This housing joins the two parallel links of a palletizing arm, stays level and carries the forearm's drive. From the lower arm's pin, x runs forward, y up and z to the right of the robot's middle plane. That arm's 170 mm fork is centred on z 103; the rear link's equal fork is at (-430, 230), z 0. Each pin runs in two 55 x 100 x 35 taper bearings with seals. The drive's axis is at (0, 260). Its reducer enters from the left: seat at z 30, pilot 276, sixteen M12 on 301. The motor's mount enters from the right: seat at z 64, 310 across, eight M8 on 292. A levelling rod's pin, in 62 mm bearings, is at (365, 515), with the eye's outer face at z 136. Two M12-stud buffers, 225 mm from the drive's axis, stop the forearm 1 degree beyond its range, which runs from 15 degrees above level to 110 below. The cables need a clamp at (-300, 382), on two M6 33 mm apart, and two brackets: one on the left, on M8 at (-285, 285) and (-250, 285), and one on the right, on M6 at (-224, 349) and (-198, 349). Expect 12.2 kN m, 106 kN from each link, and the arm's 1,600 kg hanging from its top when hoisted. 300 a year.

Everything here depends on the places of four parallel axes, so one rigid piece should hold them all. I sand-cast it in ductile iron, lying on its side, and bore every seat along the same direction.

The drum round the drive is 366 mm across. Between reducer and motor mount it has a 34 mm thick ring, which takes both sets of threads and the full 12.2 kN m. Each link's eye is 160 mm wide, 5 mm clear of its fork on both sides, and is bored from both faces for a bearing and a seal.

The rear arm is 126 mm wide, because the rear link's 106 kN acts 103 mm out of line with the lower arm and twists it. A pocket saves iron and leaves a 26 mm web. A slimmer horn reaches forward to the rod.

Two cast blocks on the drum carry the buffers; the drive's peak presses one with 12.2 / 0.225 = 54 kN. Two M20 threads, 34 mm deep, in the top edge take hoist rings, about 8 kN each.

The part in FreeCAD (millimetres):

```python
"""Elbow housing."""

import math

import FreeCAD as App
import Part
from FreeCAD import Vector


class Ring:
    def __init__(self, count, circle, screw, start):
        self.count, self.circle, self.screw, self.start = count, circle, screw, start


class Reducer:
    def __init__(self, flange, pilot, case_bolts, wall):
        self.flange, self.pilot, self.case_bolts, self.wall = flange, pilot, case_bolts, wall


class Pivot:
    def __init__(self, seat, depth, core, eye):
        self.seat, self.depth, self.core, self.eye = seat, depth, core, eye


class Clamp:
    def __init__(self, long, screws):
        self.long, self.screws = long, screws


REAR_OFFSET = (-430, 230)  # rear link from the lower arm, at both ends
ELBOW = (0, 260)  # axis 3, from the lower arm's top pin
ROD_OFFSET = (365, 255)  # levelling rod from the forearm, at both ends
DROOP_RANGE = (-15, 110)
ELBOW_HORN = (ELBOW[0] + ROD_OFFSET[0], ELBOW[1] + ROD_OFFSET[1])
DRAFT = math.tan(math.radians(1.5))
STOCK = 3  # on machined faces of castings
LEAD = 1  # lead-in chamfer
PRINT = 50  # core prints beyond a casting
TIGHT = 0.04  # off the seat of a pressed ring or shaft
ELBOW_GEAR = Reducer(flange=325, pilot=276, case_bolts=Ring(16, 301, 12, 11.25), wall=58)
BIG = Pivot(seat=100, depth=47, core=86, eye=160)
SMALL = Pivot(seat=62, depth=27, core=53, eye=66)  # bearings 30206
EYE_R = 68
HORN_R = 46
RECESS_R = 162
OVERRUN = 1  # degrees from the end of a range to its stop
BUFFER = (60, 40, 12, 20)
PANEL = 6  # half the depth of the horn's sunk panel
ARM_FORK = 103
DRUM_R, DRUM_LEFT, DRUM_RIGHT, DRUM_ROOM, ELBOW_SEAT, ELBOW_PARTING = 183, -52, 175, 168, 30, 74
MOTOR_BASE, MOTOR_BASE_SCREWS = (310, 24), Ring(8, 292, 8, 22.5)
HORN_RIGHT = 136
ELBOW_WEB, ELBOW_RIGHT = -48, 78  # faces of the rear arm
STOP_R, STOP_ANGLE, STOP_LUG = 225, 80, (32, 35)  # the forearm's stop lug, and its half sizes: 52 MPa at the drive's peak
HORN_PANEL = [(195, 378, 14), (295, 488, 10), (128, 440, 14)]
HOIST_EDGE, HOIST_HOLES = (167, 108.6), [(-12, -340), (95, 195)]  # the edge from axis 3; the threads across and along it
HOIST_THREAD, HOIST_LAND = 34, (52, 20)  # their depth; a milled seat's length, and its cutter
GALLOWS_SCREWS = [(-224, 349), (-198, 349)]
ARM_CLAMP = Clamp(long=50, screws=33)  # DIN 3015-1; the arm clamp is of group 3
EAR = 9  # half the thickness of a cast ear
ELBOW_CLAMP = (-300, 382, ELBOW_PARTING - EAR, -1, 15)
STAY_SCREWS = [(-285, 285), (-250, 285)]
ORIGIN = [(0, 0)]


def polar(r, angle, at=(0, 0)):
    return (at[0] + r * math.cos(math.radians(angle)), at[1] + r * math.sin(math.radians(angle)))


def around(ring, at=(0, 0)):
    return [polar(ring.circle / 2, ring.start + 360 * k / ring.count, at) for k in range(ring.count)]


def oblong(x0, x1, y0, y1, r):
    return [(x1 - r, y0 + r, r), (x1 - r, y1 - r, r), (x0 + r, y1 - r, r), (x0 + r, y0 + r, r)]


def hollow(a, b, r):
    """The circle that hollows an outline between its circles a and b."""
    span, to_a, to_b = math.dist(a[:2], b[:2]), a[2] + r + 1, b[2] + r + 1
    turn = math.atan2(b[1] - a[1], b[0] - a[0]) - math.acos((span**2 + to_a**2 - to_b**2) / (2 * span * to_a))
    return (*polar(to_a, math.degrees(turn), a), -r)


def belt(circles, z=0, inset=0):
    """The outline of a belt laid anticlockwise round circles (x, y, r); a negative r is a hollow."""
    circles = [(x, y, r - inset) for x, y, r in circles]
    pairs = list(zip(circles, circles[1:] + circles[:1]))
    leaves = [math.degrees(math.atan2(b[1] - a[1], b[0] - a[0]) - math.acos((a[2] - b[2]) / math.dist(a[:2], b[:2]))) for a, b in pairs]
    edges = []
    for k, (a, b) in enumerate(pairs):
        wrap = (leaves[k] - leaves[k - 1]) % 360 - 360 * (a[2] < 0)
        edges.append(Part.Arc(*[Vector(*polar(a[2], leaves[k] - wrap * t, a), z) for t in (1, 0.5, 0)]).toShape())
        edges.append(Part.LineSegment(Vector(*polar(a[2], leaves[k], a), z), Vector(*polar(b[2], leaves[k], b), z)).toShape())
    return Part.Wire(edges)


def round_rims(body, *rims):
    """Rounds the edges of a body that lie at each height z, for rims (z, r)."""
    for z, r in rims:
        if r:
            body = body.makeFillet(r, [e for e in body.Edges if all(abs(v.Z - z) < 0.001 for v in e.Vertexes)])
    return body


def slab(circles, z0, z1, parting, low=0, high=0):
    """A cast body from z0 to z1, drafted away from the parting; low and high round its two rims."""
    levels = [z0, parting, z1] if z0 < parting < z1 else [z0, z1]
    body = Part.makeLoft([belt(circles, z, abs(z - parting) * DRAFT) for z in levels], True, True)
    return round_rims(body, (z0, low), (z1, high))


def boss(at, r, z0, z1, parting, low=0, high=0):
    """A round cast body, drafted and rounded like a slab."""
    levels = [z0, parting, z1] if z0 < parting < z1 else [z0, z1]
    body = turned((0, z0), *[(2 * (r - abs(z - parting) * DRAFT), z) for z in levels], (0, z1))
    body = round_rims(body, (z0, low), (z1, high))
    return body.rotated(Vector(0, 0, 0), Vector(0, 0, 1), 200).translated(Vector(at[0], at[1], 0))


def join(part, *bodies):
    return part.fuse(list(bodies)).removeSplitter()


def blend(part, body, r):
    """Adds a body and rounds the corner that it makes with the casting."""
    whole = join(part, body)
    old = Part.makeCompound(part.Edges + body.Edges)
    corner = []
    for edge in whole.Edges:
        middle = edge.valueAt((edge.FirstParameter + edge.LastParameter) / 2)
        if Part.Vertex(middle).distToShape(old)[0] > 0.01:
            corner.append(edge)
    return whole.makeFillet(r, corner)


def turned(*profile):
    """Revolves a closed profile of (diameter, z) about Z."""
    points = [Vector(d / 2, 0, z) for d, z in profile]
    return Part.Face(Part.makePolygon(points + points[:1])).revolve(Vector(0, 0, 0), Vector(0, 0, 1), 360)


def holes(points, d, z0, z1, on=App.Placement()):
    return [Part.makeCylinder(d / 2, abs(z1 - z0), Vector(x, y, min(z0, z1))).transformed(on.toMatrix()) for x, y in points]


def bore(points, d, mouth, floor, on=App.Placement()):
    """A bore with a lead-in at its mouth."""
    out = math.copysign(LEAD, mouth - floor)
    cutter = turned((0, floor), (d, floor), (d, mouth - out), (d + 3 * LEAD, mouth + out / 2), (0, mouth + out / 2))
    return [cutter.translated(Vector(x, y, 0)).transformed(on.toMatrix()) for x, y in points]


def thread_depth(screw):
    return 2 * screw + 4


def stud_depth(buffer):
    return buffer[3] + 3


def stud_holes(seats, buffer):
    return [hole for seat in seats for hole in holes(ORIGIN, buffer[2], 1, -stud_depth(buffer), seat)]


def drafted(frame, at, side, pull):
    """The plane of a cast wall at a point of the frame: it looks along Y to this side, and leans back along Z toward the pull."""
    return frame * App.Placement(Vector(*at), App.Rotation(Vector(1, 0, 0), Vector(0, 0, 0), Vector(0, side, pull * DRAFT), "ZXY"))


def eye_seats(at, pivot, near):
    """Two seats, back to back, each for a taper roller bearing and its seal."""
    return (bore([at], pivot.seat - TIGHT, near, near - pivot.depth)
            + bore([at], pivot.seat - TIGHT, near - pivot.eye, near - pivot.eye + pivot.depth))


def reducer_seat(on, gear, face, deep):
    return (holes(ORIGIN, face, 0, STOCK + 1, on)
            + bore(ORIGIN, gear.pilot, 0, -deep, on)
            + holes(around(gear.case_bolts), gear.case_bolts.screw, 0, -thread_depth(gear.case_bolts.screw), on))


def clamp_screws(spot, clamp=ARM_CLAMP):
    return [polar(clamp.screws / 2, spot[4] + turn, spot) for turn in (-90, 90)]


def clamp_holes(spot, clamp=ARM_CLAMP, deep=2 * EAR):
    return holes(clamp_screws(spot, clamp), 6, spot[2], spot[2] - spot[3] * deep)


def clamp_ear(spot, root, clamp=ARM_CLAMP):
    """A cast ear for a cable clamp; root is the direction in which the casting lies."""
    middle = spot[2] - spot[3] * EAR
    circles = [(*spot[:2], clamp.long / 2 + 6), (*polar(clamp.long / 2 + 4, root, spot), clamp.long / 2 + 2)]
    return slab(circles, middle - EAR, middle + EAR, middle, 2, 2)


ELBOW_FACE = App.Placement(Vector(*ELBOW, ELBOW_SEAT), App.Rotation(Vector(1, 0, 0), 180))
MOTOR_BASE_SEAT = ELBOW_SEAT + ELBOW_GEAR.wall - MOTOR_BASE[1]
ELBOW_EYES = [((0, 0), BIG, ARM_FORK + BIG.eye / 2), (REAR_OFFSET, BIG, BIG.eye / 2), (ELBOW_HORN, SMALL, HORN_RIGHT)]
STOP_Z, STOP_BACK = DRUM_LEFT + 2 + BUFFER[0] / 2, STOP_LUG[1] + BUFFER[1]
STOP_FRAMES = [(App.Placement(Vector(*ELBOW, 0), App.Rotation(Vector(0, 0, 1), STOP_ANGLE - droop + side * OVERRUN)), side)
               for droop, side in zip(DROOP_RANGE, (1, -1))]
ELBOW_STOPS = [drafted(frame, (STOP_R, side * STOP_BACK, STOP_Z), -side, -1) for frame, side in STOP_FRAMES]
HOIST_FACE = App.Placement(Vector(*polar(*HOIST_EDGE, ELBOW), 0),
                           App.Rotation(Vector(0, 0, 1), Vector(0, 0, 0), Vector(*polar(1, HOIST_EDGE[1]), 0), "ZXY"))
HOIST_SPANS = [(ELBOW_WEB, HOIST_HOLES[0][0] + HOIST_LAND[0] / 2), (HORN_RIGHT, HOIST_HOLES[1][0] - HOIST_LAND[0] / 2)]  # each seat is cut from its side


def elbow_skin():
    mid, near = ELBOW_PARTING, ARM_FORK + BIG.eye / 2
    tail, chin, horn, drum = (*REAR_OFFSET, EYE_R - 6), (-60, 130, 30), (*ELBOW_HORN, HORN_R), (*ELBOW, DRUM_R - 12)
    face = STOP_BACK - (mid - STOP_Z) * DRAFT
    skin = boss(ELBOW, DRUM_R, DRUM_LEFT, DRUM_RIGHT, mid, 3, 8)
    skin = blend(skin, slab([horn, drum, hollow(drum, horn, 330)], HORN_RIGHT - SMALL.eye + 1, HORN_RIGHT - 9, mid, high=12), 10)
    skin = join(skin, boss(ELBOW_HORN, HORN_R + 2, HORN_RIGHT - SMALL.eye, HORN_RIGHT, mid, 2, 4))
    skin = blend(skin, slab([tail, hollow(tail, chin, 260), chin, drum], ELBOW_WEB, ELBOW_RIGHT, mid, 10, 3), 6)
    skin = join(skin, clamp_ear(ELBOW_CLAMP, ELBOW_CLAMP[4] - 90))
    skin = blend(skin, boss(REAR_OFFSET, EYE_R + 2, -BIG.eye / 2, BIG.eye / 2, mid, 4, 3), 10)
    skin = blend(skin, slab([(0, 0, EYE_R), (55, 150, 30), (-55, 150, 30)], near - BIG.eye, near, mid, 5, 5), 10)
    lugs = []
    for frame, side in STOP_FRAMES:
        lug = slab(oblong(120, STOP_R + 38, *sorted((side * face, side * (face + 44))), 8), DRUM_LEFT + 2, mid + 2, mid, 2)
        lugs.append(lug.transformed(frame.toMatrix()))
    skin = join(skin, *lugs)
    skin = skin.cut(slab(HORN_PANEL, HORN_RIGHT - 9 - 2 * PANEL, HORN_RIGHT, HORN_RIGHT, low=6))
    skin = skin.cut(boss(ELBOW, RECESS_R, MOTOR_BASE_SEAT + STOCK, near + 1, near + 1, low=2))
    skin = skin.cut(boss(ELBOW, DRUM_ROOM, DRUM_LEFT - 1, ELBOW_SEAT - STOCK, DRUM_LEFT - 1))
    return skin


def elbow_cores():
    pocket = slab([(-318, 256, 36), (-218, 230, 18), (-218, 314, 22)], ELBOW_WEB + 26, ELBOW_PARTING + PRINT, ELBOW_PARTING, low=8)
    return [pocket, boss(ELBOW, ELBOW_GEAR.pilot / 2 - 2, 0, 110, ELBOW_PARTING),
            *(boss(at, pivot.core / 2 + 1, near - pivot.eye - PRINT, near + PRINT, ELBOW_PARTING) for at, pivot, near in ELBOW_EYES)]


cutters = elbow_cores()
cutters += reducer_seat(ELBOW_FACE, ELBOW_GEAR, ELBOW_GEAR.flange + 3, MOTOR_BASE_SEAT - ELBOW_SEAT)
cutters += holes([ELBOW], MOTOR_BASE[0] + 2, MOTOR_BASE_SEAT, MOTOR_BASE_SEAT + STOCK + 1)
cutters += bore([ELBOW], ELBOW_GEAR.pilot, MOTOR_BASE_SEAT, ELBOW_SEAT)
cutters += holes(around(MOTOR_BASE_SCREWS, ELBOW), 8, MOTOR_BASE_SEAT, MOTOR_BASE_SEAT - thread_depth(8))
for at, pivot, near in ELBOW_EYES:
    cutters += eye_seats(at, pivot, near)
cutters += holes(STAY_SCREWS, 8, ELBOW_WEB, ELBOW_PARTING)
cutters += clamp_holes(ELBOW_CLAMP)
cutters += holes(GALLOWS_SCREWS, 6, ELBOW_RIGHT, ELBOW_RIGHT - thread_depth(6))
cutters += stud_holes(ELBOW_STOPS, BUFFER)
for (_, along), (start, end) in zip(HOIST_HOLES, HOIST_SPANS):
    ends = [HOIST_FACE.multVec(Vector(start, along + half, HOIST_LAND[1] / 2)) for half in (-HOIST_LAND[0] / 2, HOIST_LAND[0] / 2)]
    slot = belt([(p.x, p.y, HOIST_LAND[1] / 2) for p in ends], start)
    cutters.append(Part.Face(slot).extrude(Vector(0, 0, end - start)))
cutters += holes(HOIST_HOLES, 20, 0, -HOIST_THREAD, HOIST_FACE)

housing = elbow_skin()
for cutter in cutters:
    housing = housing.cut(cutter)

result = housing.removeSplitter()
Part.show(result)
```
